A robot's cabinet has a front and a rear shell of 3 mm ABS, which meet at an upright seam with a 2 mm gap. At the seam they are 404 mm wide and reach 1,196 mm above the ground, with top corners of R70. From there the flanks draw in by 3° toward front and rear, and the roof falls by 3° to the front and by 8° to the rear. A soft T-shaped seal fills the gap, and its wings, 2 mm thick, lie 6 mm along the inside of both shells. Over the roof's left half and down the flank to about 1,040 mm above the ground, something fixed to the front shell must back the seal and carry the rear shell's roof, which slides on from behind; the flank is held by other means lower down. A hand may lean there with 100 N. The shells warm and cool together, and 300 are wanted a year.

The rib has to follow the shells' inner form round a corner, with a step for the seal, and 300 a year don't pay for a mould. So it is printed, in ABS, which bonds to the front shell and grows with it.

It is 28 mm deep from front to rear. The first 11 mm lie against the front shell as the bonding face, about 6 mm thick. Then the surface steps in by 2 mm, under the seal's wings, and runs on 8 mm behind the seam as a tongue for the rear roof. There it is still 4 to 5 mm thick. The arch starts 0.3 mm from the robot's middle and ends at 1,040 mm.

Printed on its front edge, the part is only 28 mm tall. The layers then follow the arch. A hand on the tongue still pulls across them, but 100 N over 80 mm of width make only about 6 MPa.

CAD program (build123d, mm):

```python
"""Left seam rib, in its place on the robot: x to the right from the robot's middle, y to the rear with the seam at -50, z up from the ground."""

import math
from build123d import *

WALL = 3  # all formed shells
DRAFT = 3
RIM_GAP = 0.3  # a trimmed rim stands back so far from what it meets
SEAM_GAP = 2
WING_L, WING_T = 6, 2  # the wings of the cabinet's T seal lie inside both shells
HEIGHT = 1196
HALF_WIDTH = 202
SEAM = -50
TUCK = 205
CORNER = 70
TOP_FALL = 8
LAP_BOND, LAP_L, LAP_T, LAP_LOW = 20, 8, 7, 1040  # the ribs under the seam across the head


def cos(angle):
    return math.cos(math.radians(angle))


def tan(angle):
    return math.tan(math.radians(angle))


def facing(y):
    """A plane that looks ahead; its sketch has x and z."""
    return Plane.XZ.offset(-y)


def rounded(width, low, top, radius, x=0):
    with BuildSketch(mode=Mode.PRIVATE) as outline:
        with Locations((x, (low + top) / 2)):
            RectangleRounded(width, top - low, radius)
    return outline.sketch


def cabinet_section(half, y, inset):
    """The cabinet's outline at y, in the half ahead of (-1) or behind (1) the seam."""
    run, fall = half * (y - SEAM), DRAFT if half < 0 else TOP_FALL
    return rounded(2 * (HALF_WIDTH - run * tan(DRAFT) - inset), TUCK + inset, HEIGHT - run * tan(fall) - inset / cos(fall), CORNER - inset)


WING_FRONT = SEAM - SEAM_GAP / 2 - WING_L


def along_the_seam(*stations):
    """The cabinet's form through sections near the seam: (y, inset)."""
    with BuildPart(mode=Mode.PRIVATE) as form:
        for y, inset in stations:
            with BuildSketch(facing(y)):
                add(cabinet_section(-1 if y < SEAM else 1, y, inset))
        loft(ruled=True)
    return form.part


def make_right_seam_rib():  # bonded in the front shell; it backs the seal, on which the rear shell's roof lies
    under = WALL + WING_T
    with BuildPart() as rib:
        add(along_the_seam((SEAM - LAP_BOND, WALL), (WING_FRONT - 2, WALL), (WING_FRONT - 0.5, under), (SEAM - SEAM_GAP / 2, under), (SEAM + SEAM_GAP / 2, under), (SEAM + LAP_L, under)))
        with BuildSketch(facing(SEAM)):
            add(cabinet_section(1, SEAM, WALL + LAP_T))
        extrude(amount=2 * LAP_BOND, both=True, mode=Mode.SUBTRACT)
        split(bisect_by=Plane.XY.offset(LAP_LOW))
        split(bisect_by=Plane.YZ.offset(RIM_GAP))
    return rib.part


with BuildPart() as rib:
    mirror(make_right_seam_rib(), about=Plane.YZ)

result = rib.part
```
